In a three-axis camera mount this link joins the pan motor to the roll motor. From the centre of the pan motor's downward output face, the roll axis lies 37 mm below and runs fore and aft; the back of the roll motor, 28 mm across and 13 long, sits 26 mm behind. Both motors have three M2 threads on a 16 mm circle and a 6 mm hollow shaft. The roll motor's own lead leaves its back 9 mm above the axis, opposite one of the threads. A fixed skirt round the pan motor, 16.5 mm in radius, ends 2 mm above the output face. A fixed stop faces forward round the pan motor, 30° wide, out to 19.5 mm radius and starting 2 mm above the output face; pan must stop at 153° each way. The next link has a finger 24° wide, at 14.5–17 mm radius below the roll axis, ending 5 mm ahead of the motor's back; roll must stop at 43°. About 110 g hangs on it, some 46 mm ahead of the roll motor's back. We need 300 a year.

Stiffness matters more than strength here: 110 g at 2.5 g on a 46 mm lever is only 0.12 N m, but any flex shows in the picture. The link is a bent strip 22 mm wide. It is 3 mm thick at the motor faces and 5 to 6 mm round the bend, where it would otherwise spring open.

Printing in PA12 lets the stops be part of the link. A 24° lug at the rear rises past the pan motor's face, and with the fixed 30° stop it leaves 306° free, or 153° each way. Round the roll motor is a cup 8 mm deep. Its rim has a 110° notch for the 24° finger, so roll stops at 43°.

Both faces have 6 mm centre holes for the leads, and a 6 mm hole through the upright lets them out behind.

The model, in CadQuery:

```python
"""Pan arm. The origin lies on the pan axis, 25 mm above the pan motor's output face; y points to the rear and z up."""

import cadquery as cq

M2_CLEAR = 2.4
BALL_AHEAD = 20
BALL_DROP = 62
PRINT_WALL = 2
SERVO_D = 28
SERVO_L = 13
SERVO_BORE = 6
SERVO_PCD = 16
SERVO_LEAD = 9
PAN_DROP, LINK_T, LINK_W, YOKE_BACK = 12, 3, 22, 30
ROLL_RANGE = (-40, 40)
OVERRUN = 3
LUG_HALF, LUG_T, LUG_H = 12, 2.5, 3  # degrees, and mm


def sector(inner, outer, height, start, end):
    """Part of a ring on z = 0, between two angles."""
    return (
        cq.Workplane("XZ")
        .polyline([(inner, 0), (outer, 0), (outer, height), (inner, height)])
        .close()
        .revolve(end - start, (0, 0, 0), (0, 1, 0))
        .rotate((0, 0, 0), (0, 0, 1), start)
    )


Z_PAN = -PAN_DROP - SERVO_L
ROLL_Y = YOKE_BACK + LINK_T
ARM_Y = ROLL_Y + SERVO_L - BALL_AHEAD


def servo_face(place, depth, lead=False):
    """The holes of a link that is screwed to a gimbal motor, about that workplane's normal; the case's side has one for the lead."""
    holes = place.circle(SERVO_BORE / 2)
    if lead:
        holes = holes.moveTo(0, SERVO_LEAD).circle(2)
    return holes.polarArray(SERVO_PCD / 2, -90, 360, 3).circle(M2_CLEAR / 2).extrude(depth, both=True)


SKIRT_R, LUG_R = SERVO_D / 2 + 0.5 + PRINT_WALL, SERVO_D / 2 + 0.5


def swept(limits):
    """The arc through which a stop lug passes."""
    return limits[0] - OVERRUN - LUG_HALF, limits[1] + OVERRUN + LUG_HALF


def make_pan_arm():
    rear, r = ARM_Y + LINK_T, SERVO_D / 2 + 1
    under = Z_PAN - LINK_T
    arm = (
        cq.Workplane("YZ")
        .moveTo(0, Z_PAN)
        .lineTo(rear - 14, Z_PAN)
        .tangentArcPoint((rear, Z_PAN - 14), relative=False)
        .lineTo(rear, -BALL_DROP)
        .lineTo(ARM_Y, -BALL_DROP)
        .lineTo(ARM_Y, -BALL_DROP + r + 1)
        .lineTo(ARM_Y - 3, -BALL_DROP + r + 1)
        .lineTo(ARM_Y - 3, under - 2 - 8)
        .tangentArcPoint((ARM_Y - 3 - 8, under - 2), relative=False)
        .lineTo(13, under - 2)
        .lineTo(11, under)
        .lineTo(0, under)
        .close()
        .extrude(LINK_W / 2, both=True)
    )
    arm = arm.union(cq.Workplane("XY", origin=(0, 0, under)).circle(r).extrude(LINK_T))
    arm = arm.union(cq.Workplane("XZ", origin=(0, rear, -BALL_DROP)).circle(r + 1.2).extrude(LINK_T + 8))
    arm = arm.cut(cq.Workplane("XZ", origin=(0, ARM_Y, -BALL_DROP)).circle(SERVO_D / 2 + 0.5).extrude(9))

    lug = sector(SKIRT_R + 0.5, SKIRT_R + 0.5 + LUG_T, LINK_T + PRINT_WALL + LUG_H, 90 - LUG_HALF, 90 + LUG_HALF)
    arm = arm.union(lug.translate((0, 0, under)))

    start, end = swept(ROLL_RANGE)
    slot = sector(LUG_R - 1, LUG_R + LUG_T, LUG_H + 0.5, 90 + start, 90 + end)
    arm = arm.cut(slot.rotate((0, 0, 0), (1, 0, 0), -90).translate((0, ARM_Y - 8, -BALL_DROP)))

    # the way of the leads
    arm = arm.cut(cq.Workplane("XZ", origin=(0, ARM_Y, Z_PAN - 12)).circle(3).extrude(15, both=True))
    arm = arm.cut(servo_face(cq.Workplane("XY", origin=(0, 0, Z_PAN)), 4))
    arm = arm.cut(servo_face(cq.Workplane("XZ", origin=(0, ARM_Y, -BALL_DROP)), 4, True))
    return arm


result = make_pan_arm()
```
